Three of these connect the circuit board of a sealed car sensor to its harness plug, so 300,000 are needed a year. Take the outer face of the housing's front wall as x = 0, positive into the housing, and the back face of the board as z = 0, positive toward its component side.

- Plug contact: takes a blade 1.5 x 0.6 mm on the line z = 3.7, reaching x = -8. Neighbouring blades are 4 mm away.
- Housing: plastic front wall from x = 0 to 2.2; floor from z = -1 to -3.2. The plastic is moulded round the terminal.
- Board: 1 mm thick, with a plated hole of 1.4 mm at x = 6.5, entered from the back and soldered on the component side.
- Plugging and unplugging must not shift the blade or load the solder.
- 5 V, about 10 mA; -40 to +105 °C.

Brass C260, 0.6 mm thick, gives the blade its thickness straight from the strip. At this number it is stamped and bent on a carrier, then tinned for contact and solder.

The path is a crank. The blade enters the front wall, turns down inside it, turns again to run inside the floor, and comes up as a solder tail. The plastic thus holds all three bends, and plug forces end there instead of at the solder.

All three bends have a 0.6 mm inside radius, equal to the thickness. The blade's tip narrows from 1.5 to 0.7 mm over 1.2 mm to lead into the contact.

Along the floor the strip tapers to 1.0 mm. The tail's diagonal is then 1.17 mm, which leaves 0.12 mm at each corner of the 1.4 mm hole, so the board drops over all three tails. They stand 1.2 mm out of the board for soldering.

The model, in OpenSCAD:

```openscad
// Terminal. Here the front wall's outer face is at x = -21 and the board's back face at z = 18.3; z runs the other way, toward the floor.

$fn = 96;

HOUSING_H = 21.5;
WALL = 2.2;
FLOOR_Z = HOUSING_H - WALL;
SOCKET_Z = 12.1;
BOARD_T = 1;
BOARD_Z = 18.3;
PIN_W = 1.5;
PIN_T = 0.6;
PIN_TIP_X = -29;
PIN_Z = SOCKET_Z + 2.5;
PIN_BEND_R = 0.6;
CRANK_X = -19.7;
CRANK_Z = FLOOR_Z + WALL / 2;  // the terminals run inside the front wall and the floor
TAIL_X = -14.5;
TAIL_W = 1;
TAIL_PROUD = 1.2;

t = PIN_T / 2;
reach = PIN_BEND_R + t;
tail_z = BOARD_Z - BOARD_T - TAIL_PROUD;

// Points of a quarter arc about c, from angle a to angle b
function arc(c, r, a, b) =
    let (n = $fn / 4)
    [for (i = [0:n]) let (w = a + (b - a) * i / n) c + r * [cos(w), sin(w)]];

// Side view: blade, run in the front wall, run in the floor and solder tail
module strip() {
    inner_r = PIN_BEND_R;
    outer_r = PIN_BEND_R + PIN_T;

    // Bend centres
    blade = [CRANK_X - reach, PIN_Z + reach];
    crank = [CRANK_X + reach, CRANK_Z - reach];
    tail = [TAIL_X - reach, CRANK_Z - reach];

    rotate([90, 0, 0])
        linear_extrude(2 * PIN_W, center = true)
            polygon(concat(
                [[PIN_TIP_X, PIN_Z - t]],
                arc(blade, outer_r, -90, 0),
                arc(crank, inner_r, 180, 90),
                arc(tail, inner_r, 90, 0),
                [[TAIL_X - t, tail_z], [TAIL_X + t, tail_z]],
                arc(tail, outer_r, 0, 90),
                arc(crank, outer_r, 90, 180),
                arc(blade, inner_r, 0, -90),
                [[PIN_TIP_X, PIN_Z + t]]
            ));
}

// Plan view: pointed blade, full width through the crank, taper to the tail
module plan() {
    side = [
        [PIN_TIP_X, 0.35],
        [PIN_TIP_X + 1.2, PIN_W / 2],
        [CRANK_X + reach, PIN_W / 2],
        [TAIL_X - reach, TAIL_W / 2],
        [TAIL_X + PIN_T, TAIL_W / 2],
    ];

    linear_extrude(HOUSING_H)
        polygon(concat(
            [for (p = side) [p.x, -p.y]],
            [for (i = [len(side) - 1:-1:0]) side[i]]
        ));
}

intersection() {
    strip();
    plan();
}
```
